Under the slewing ring of a tracked chassis, a round drum opens downward. Inside it are the ring's bolts and a hydraulic rotary joint, which stones and mud must not reach. A mechanic has to get at them from below.

- The drum is 400 mm inside and 412 mm outside; its foot is level, 281 mm above the ground.
- Four tabs lie flush with the foot, each with an M8 thread, on a 364 mm circle at 45° to the direction of travel.
- Ground clearance under everything, screw heads included, must stay above 240 mm.
- Water and leaked oil must run out by themselves.
- The part carries only its own weight and thrown-up mud.
- 20 are needed a year.

This is a guard, not a structure, so one flat disc of 2 mm S355 will do. It weighs about 2 kg, and one person can hold it overhead while starting the screws.

The disc is 412 mm across, which covers the drum's rim and ends flush with its outside, leaving no edge for stones to catch. Four 9 mm holes on the 364 mm circle give the M8 screws half a millimetre all round. Tabs set by hand can stray by a millimetre, so they are screwed to a spare cover while they are tacked to the drum. Its rim is notched 15 mm deep over each tab, to let the torch in. A 16 mm hole in the middle drains it.

With 2 mm of plate and 5.3 mm of screw head, about 274 mm of ground clearance remains. The laser cuts outline and holes in one go, nothing is bent, and the disc is painted on its own.

CAD program (CadQuery, mm):

```python
"""Belly cover. Guards the ring bolts and the buyer's rotary joint; it drains in the middle.
Z points up from the cover's underside, which lies 279 mm above the ground"""

import cadquery as cq

DRUM_BORE = 400
DRUM_T = 6
DRUM_R = DRUM_BORE / 2 + DRUM_T
COVER_T = 2
COVER_PCD = 364
COVER_SCREWS = 4
COVER_ANGLE = 45
DRAIN_R = 8
CLEARANCE = {8: 9, 12: 13.5, 16: 17.5, 24: 26}  # ISO 273
SCREW_D = 8

cover = (
    cq.Workplane("XY")
    .circle(DRUM_R)
    .circle(DRAIN_R)
    .polarArray(COVER_PCD / 2, COVER_ANGLE, 360, COVER_SCREWS)
    .circle(CLEARANCE[SCREW_D] / 2)
    .extrude(COVER_T)
)

result = cover
```
